- One of two built-in masses with which a balance calibrates itself: about 120 g each, and constant for years.
- It lies horizontally. Datum: the middle of its length, on its axis.
- When weighed, it rests in two 90° notches in 1.5 mm sheet, 27 mm either side of the middle. They suit a round neck of 12 mm.
- When parked, it is held by two such notches 9 mm either side of the middle, 2.3 mm thick where the neck rests, which lift it 2.5 mm.
- After each change it must lie within 1.5 mm of the same place along its axis, even if a jolt has shifted it.
- Room: 25 mm across, 115 mm long.
- A strong magnet is near, and a magnetic pull would be read as mass.
- Indoor air, no maintenance; 6,000 a year.

Constant mass and no magnetic pull point to austenitic stainless steel. I take 316, turned from 16 mm bar and passivated, with no plating that could wear or flake off.

Three necks of 12 mm are turned into it. Two grooves 5 mm wide, at ±27 mm, rest on the sheet notches. A 23 mm waist spans both lifting notches, whose outer faces are 20.3 mm apart, and leaves 1.35 mm at each end, within the 1.5 mm allowed.

The shoulders beside all necks have 1.8 mm chamfers, nearly the full 2 mm step. If the weight has shifted, a notch meets a cone rather than a square edge, and the weight slides back until its neck rests in the notch.

The length sets the mass. At 92 mm, less necks and chamfers, the volume is 15.1 cm³; at 8.0 g/cm³ that is 121 g. The ends have a 0.5 mm chamfer, so no burr breaks off later.

The part in FreeCAD (millimetres):

```python
"""Weight, drawn upright: its axis is Z, and the middle of its length is at the origin."""

import FreeCAD as App
import Part
from FreeCAD import Vector

WEIGHT_D, WEIGHT_L, NECK_D, WAIST_L, NECK_LEAD, GROOVE_Y, GROOVE_W = 16, 92, 12, 23, 1.8, 27, 5


def circles(shape):
    return [edge for edge in shape.Edges if isinstance(edge.Curve, Part.Circle)]


weight = Part.makeCylinder(WEIGHT_D / 2, WEIGHT_L, Vector(0, 0, -WEIGHT_L / 2))
weight = weight.makeChamfer(0.5, circles(weight))

for z, width in ((-GROOVE_Y, GROOVE_W), (0, WAIST_L), (GROOVE_Y, GROOVE_W)):
    base = Vector(0, 0, z - width / 2)
    ring = Part.makeCylinder(WEIGHT_D, width, base).cut(Part.makeCylinder(NECK_D / 2, width, base))
    weight = weight.cut(ring)

neck_edges = [
    edge
    for edge in circles(weight)
    if edge.Curve.Radius > NECK_D / 2 + 1 and abs(edge.Curve.Center.z) < GROOVE_Y + GROOVE_W
]
result = weight.makeChamfer(NECK_LEAD, neck_edges)
Part.show(result)
```
